The tilting camera of a small drone needs a front housing. Datum: the tilt axis where it crosses the lens axis; distances in mm, forward along the lens.

- It closes against a metal rear half at 0, whose face is 16.4 × 17 with 4 mm corners. Two lugs there, 6.4 × 1.05, reach 1 forward, centred 6.75 above and below the axis.
- The rear half has two rings on the tilt axis: 13.2 across on the left, 10.2 on the right, each from 4.8 to 8.1 off centre. They reach into the housing's space.
- The lens barrel is 8.2 across and ends at 9.9. Its view is 117 degrees.
- A cover glass, 13 × 0.5, goes in front and must not be the first thing to touch a table.
- The head swings between arms at least 17.2 apart.
- Dust-tight, no stray reflections, -10 to 40 °C, 1 m parcel drop.
- 1,000,000 needed yearly.

Black PC-ABS is tough, holds its size and reflects little. The housing is injection moulded and drawn along the lens, so that one core forms the inside behind the lens rim.

It starts at 16.4 × 17 mm to match the rear half, which leaves at least 0.4 mm to each arm, and narrows forward to a round lens rim of about 15.2 mm. The walls are about 1 mm, but the ring that carries the glass is 1.9 mm thick; it cools last and may sink a little. At the joint, the rear half's lugs lie inside the top and bottom walls with about 0.17 mm to spare. They do not locate the two halves: up and down the notches meet the rings first, after 0.1 mm, and sideways only the bore round the lens barrel stops the housing, after 0.15 mm. A jig must therefore centre the halves until the adhesive has set.

Notches in both sides clear the two rings by 0.1 mm. The core forms them too, so no slide is needed. The joint's adhesive must also fill the gap round the rings, or dust gets in.

The glass lies in a seat 13.2 mm across and 0.8 mm deep, on a ledge 1.3 mm wide for the adhesive. Its face is 0.3 mm behind the rim, so the rim meets the table first. Behind it the bore narrows to 8.5 mm round the barrel.

The part in FreeCAD (millimetres):

```python
"""Camera front. The origin is the brief's datum; forward is -y, up is +z and left is +x."""

import math

import FreeCAD as App
import Part
from FreeCAD import Vector

HEAD_SIZE, HEAD_R, LENS_D, LENS_Y, GLASS_D = (16.4, 17), 4, 15.4, -11, 13
IMAGER = 9.4
TILT_MOTOR_D = 11
EAR_X = 8.1
EAR_WALL = 1.1
PIVOT_BEARING = (5, 8, 2)


def sized(size, more):
    return size[0] + 2 * more, size[1] + 2 * more


def rounded_rectangle(y, width, height, radius):
    """A wire across y, centred on the y axis."""
    a, b = width / 2 - radius, height / 2 - radius
    corners = []
    for x, z, start in [(a, b, 0), (-a, b, 90), (-a, -b, 180), (a, -b, 270)]:
        angles = [math.radians(start + turn) for turn in (0, 45, 90)]
        corners.append([Vector(x + radius * math.cos(t), y, z + radius * math.sin(t)) for t in angles])
    edges = []
    for i, points in enumerate(corners):
        edges.append(Part.Arc(*points).toShape())
        edges.append(Part.LineSegment(points[2], corners[(i + 1) % 4][0]).toShape())
    return Part.Wire(edges)


def head_loft(rows, ruled=False):
    """Rows of y, width, height and corner radius."""
    return Part.makeLoft([rounded_rectangle(*row) for row in rows], True, ruled)


def along_x(x0, x1, d, y=0, z=0):
    return Part.makeCylinder(d / 2, x1 - x0, Vector(x0, y, z), Vector(1, 0, 0))


def along_y(y0, y1, d0, d1=None):
    base, direction = Vector(0, y0, 0), Vector(0, 1, 0)
    if d1:
        return Part.makeCone(d0 / 2, d1 / 2, y1 - y0, base, direction)
    return Part.makeCylinder(d0 / 2, y1 - y0, base, direction)


def ears(more=0):
    """The rings of the camera's back, round the tilt motor and the idle bearing."""
    return [along_x(IMAGER / 2 + 0.1 - more, EAR_X + 10 * more, TILT_MOTOR_D + 2 * EAR_WALL + more),
            along_x(-EAR_X - 10 * more, -IMAGER / 2 - 0.1 + more, PIVOT_BEARING[1] + 2 * EAR_WALL + more)]


def make_camera_front():
    rows = [(0, *HEAD_SIZE, HEAD_R), (-5.6, 16.1, 16.5, 5.2), (-8.6, 14.9, 14.9, 7.3)]
    front = head_loft(rows, ruled=True)
    front = front.fuse(along_y(LENS_Y, -6.6, LENS_D - 0.2, LENS_D)).removeSplitter()
    front = front.makeChamfer(0.4, [e for e in front.Edges if e.CenterOfMass.y < LENS_Y + 0.01])
    return front.cut([
        head_loft([(0, *sized(HEAD_SIZE, -1), HEAD_R - 1), (-5.2, 14, 14.4, 4.4), (LENS_Y + 2.7, 12.2, 12.2, 5.8)], ruled=True),
        along_y(LENS_Y, LENS_Y + 0.8, GLASS_D + 0.2), along_y(LENS_Y + 0.8, LENS_Y + 1.7, 10.6, 8.6), along_y(LENS_Y + 1.7, LENS_Y + 2.7, 8.6, 8.5),
        *ears(0.2)])


result = make_camera_front()
Part.show(result)
```
